- Job: spread the pressure of the screws that join a robot's cast aluminium lower arm to the output of its elbow reducer.
- The screws are fixed by the reducer: twelve M10 on a 96 mm circle, the first at 15°, with 16 mm heads, tightened to 38 kN each.
- They pass through 11 mm holes in the arm. The arm's flat seat round them is 119 mm across, with a 52 mm opening in its middle that must stay free for a grease fitting.
- The joint must carry 1,470 N m, reversing, by friction alone and with a margin of two, so the preload may not fade.
- The part goes in through a 158 mm opening in the arm's outer face.
- Dry, inside the arm. One per robot, 300 robots a year.

Twelve screws at 38 kN hold 12 × 38,000 × 0.048 × 0.15 = 3,280 N m, 2.2 times the peak, but only if they keep their preload. A 16 mm head over an 11 mm hole bears on 106 mm², which is 358 MPa. Cast aluminium would yield under that and the screws would go slack.

One ring under all twelve heads spreads the force. At 116 mm outside and 76 mm inside it covers the seat almost to its edge and leaves the middle free. The mean pressure on the aluminium falls to about 93 MPa.

The ring itself must not dent, so it is 450 HB wear plate, 4 mm thick. This comes hard from the mill, so the laser cuts outline, bore and 11 mm holes in one go and no heat treatment follows. It is deburred, so that it lies flat, and blackened.

The model, in build123d:

```python
"""Elbow clamp ring."""

import math
from collections import namedtuple
from build123d import *

CLEAR = {3: 3.4, 4: 4.5, 5: 5.5, 6: 6.6, 8: 9, 10: 11, 12: 13.5}
Bolts = namedtuple("Bolts", "count pcd m start", defaults=[0])
Cycloid = namedtuple("Cycloid", "flange bolts body carrier output front thick length bore ratio")
SHOULDER_UNIT = Cycloid(238, Bolts(16, 218, 10, 11.25), 182, 160, Bolts(12, 132, 12, 15), 45, 25, 80, 42, 145.61)
ELBOW_UNIT = Cycloid(186, Bolts(16, 170, 8, 11.25), 145, 120, Bolts(12, 96, 10, 15), 18, 19, 66, 36, 121)
Wave = namedtuple("Wave", "flange thick bolts body depth rise length bore shaft face output end input ratio")
ROLL_UNIT = Wave(147, 11, Bolts(12, 132, 5), 115, 32.5, 25, 65.5, 36, 44, 97, Bolts(12, 72, 5), 54, Bolts(6, 45, 4), 50)
WRIST_UNIT = Wave(115, 9, Bolts(12, 102, 4), 90, 27.5, 21, 55.5, 29, 35, 76, Bolts(12, 57, 4), 42, Bolts(6, 35.5, 3), 50)
BEND_UNIT = WRIST_UNIT._replace(output=WRIST_UNIT.output._replace(start=15), ratio=80)  # axis 5 has the unit of axis 6 with a higher ratio
CLAMP_RINGS = {SHOULDER_UNIT: (156, 110, 4), ELBOW_UNIT: (116, 76, 4), ROLL_UNIT: (82, 56, 3), BEND_UNIT: (66, 48, 2)}
SIDES = {"+X": (1, 0, 0), "-X": (-1, 0, 0), "+Y": (0, 1, 0), "-Y": (0, -1, 0), "+Z": (0, 0, 1), "-Z": (0, 0, -1)}
UP = (Align.CENTER, Align.CENTER, Align.MIN)
CUT = Mode.SUBTRACT
Recess = namedtuple("Recess", "name side floor at size corner height open island lead")
Gallery = namedtuple("Gallery", "name start end d tap ream", defaults=[0, False])


def sign(side):
    return 1 if side[0] == "+" else -1


def point(side, level, uv=(0, 0)):
    return Vector({"X": (level, *uv), "Y": (uv[0], level, uv[1]), "Z": (*uv, level)}[side[-1]])


def across(axis, level, uv=(0, 0)):
    plane = {"X": Plane.YZ, "Y": Plane.XZ, "Z": Plane.XY}[axis[-1]]
    return Plane(point(axis, level, uv), plane.x_dir, plane.z_dir)


def seat(side, level, uv=(0, 0), turn=0):
    """The place of a part that stands on a face, with its z along the side."""
    return Plane(point(side, level, uv), across(side, 0).x_dir, SIDES[side]).location * Rot(0, 0, turn)


def polar(radius, angle, at=(0, 0)):
    return at[0] + radius * math.cos(math.radians(angle)), at[1] + radius * math.sin(math.radians(angle))


def circle_of(bolts, at=(0, 0)):
    return [polar(bolts.pcd / 2, bolts.start + 360 * k / bolts.count, at) for k in range(bolts.count)]


def oblong(size, corner=0, turn=0):
    """A circle of that diameter, or a rectangle with round corners."""
    with BuildSketch() as shape:
        if not isinstance(size, tuple):
            Circle(size / 2)
        elif 2 * corner >= min(size[:2]):
            SlotOverall(max(size[:2]), min(size[:2]), rotation=turn + 90 * (size[0] < size[1]))
        elif corner:
            RectangleRounded(size[0], size[1], corner, rotation=turn)
        else:
            Rectangle(size[0], size[1], rotation=turn)
    return shape.face()


def prism(axis, start, end, face, at=(0, 0), mode=Mode.ADD):
    return extrude(across(axis, start, at) * face, abs(end - start), point(axis, 1 if end > start else -1), mode=mode)


def turned(profile, axis="Z", at=(0, 0), mode=Mode.ADD):
    """A revolve of (radius, level) corners; a third number rounds the corner."""
    with BuildSketch() as half:
        Polygon(*[p[:2] for p in profile], align=None)
        for r, level, radius in [p for p in profile if len(p) > 2]:
            fillet(half.vertices().sort_by_distance((r, level))[0], radius)
    way, radial = point(axis, 1), across(axis, 0).x_dir
    return revolve(Plane(point(axis, 0, at), radial, radial.cross(way)) * half.face(), Axis(point(axis, 0, at), way), mode=mode)


def machine(cuts):
    """Cuts the faces, seats and holes of a list from the part that is being built."""
    for cut in cuts:
        if isinstance(cut, Gallery):
            way, end = cut.end - cut.start, Plane(cut.end, z_dir=cut.end - cut.start)
            extrude(end * oblong(cut.d), -way.length, mode=CUT)
            with Locations(end):  # the drill's point
                Cone(cut.d / 2, 0, 0.3 * cut.d, align=UP, mode=CUT)
            if cut.tap:
                extrude(Plane(cut.start - way.normalized(), z_dir=way) * oblong(cut.tap[0]), cut.tap[1] + 1, mode=CUT)
            continue
        out = sign(cut.side)
        if isinstance(cut, Recess):
            face, mouth = oblong(cut.size, cut.corner), cut.floor + out * cut.height
            prism(cut.side, cut.floor, mouth, face - oblong(cut.island) if cut.island else face, cut.at, CUT)
            if cut.lead:
                r = cut.size / 2
                turned([(r - 1, mouth), (r + cut.lead, mouth), (r - 1, mouth - out * (1 + cut.lead))], cut.side, cut.at, CUT)
            continue
        with Locations([seat(cut.side, cut.level, spot) for spot in cut.spots]):
            if cut.tap:
                CounterBoreHole(cut.d / 2, cut.tap[0] / 2, cut.tap[1], cut.depth)
            elif cut.head:
                CounterBoreHole(cut.d / 2, cut.head / 2, cut.sink, cut.depth)
            else:
                Cylinder(cut.d / 2, cut.depth, align=(Align.CENTER, Align.CENTER, Align.MAX), mode=CUT)


Plate = namedtuple("Plate", "thick edge openings cuts", defaults=[()])


def holes_for(m, spots):
    return [Pos(spot) * oblong(CLEAR[m]) for spot in spots]


def bolted_ring(size, bolts):
    return Plate(size[2], oblong(size[0]), [oblong(size[1]), *holes_for(bolts.m, circle_of(bolts))])


CLAMP_RING_SHAPES = {unit: bolted_ring(size, unit.output) for unit, size in CLAMP_RINGS.items()}
plate = CLAMP_RING_SHAPES[ELBOW_UNIT]

with BuildPart() as part:
    extrude(plate.edge, plate.thick, (0, 0, 1))
    if plate.openings:
        extrude(plate.openings, plate.thick, (0, 0, 1), mode=CUT)
    machine(plate.cuts)

result = part.part
```
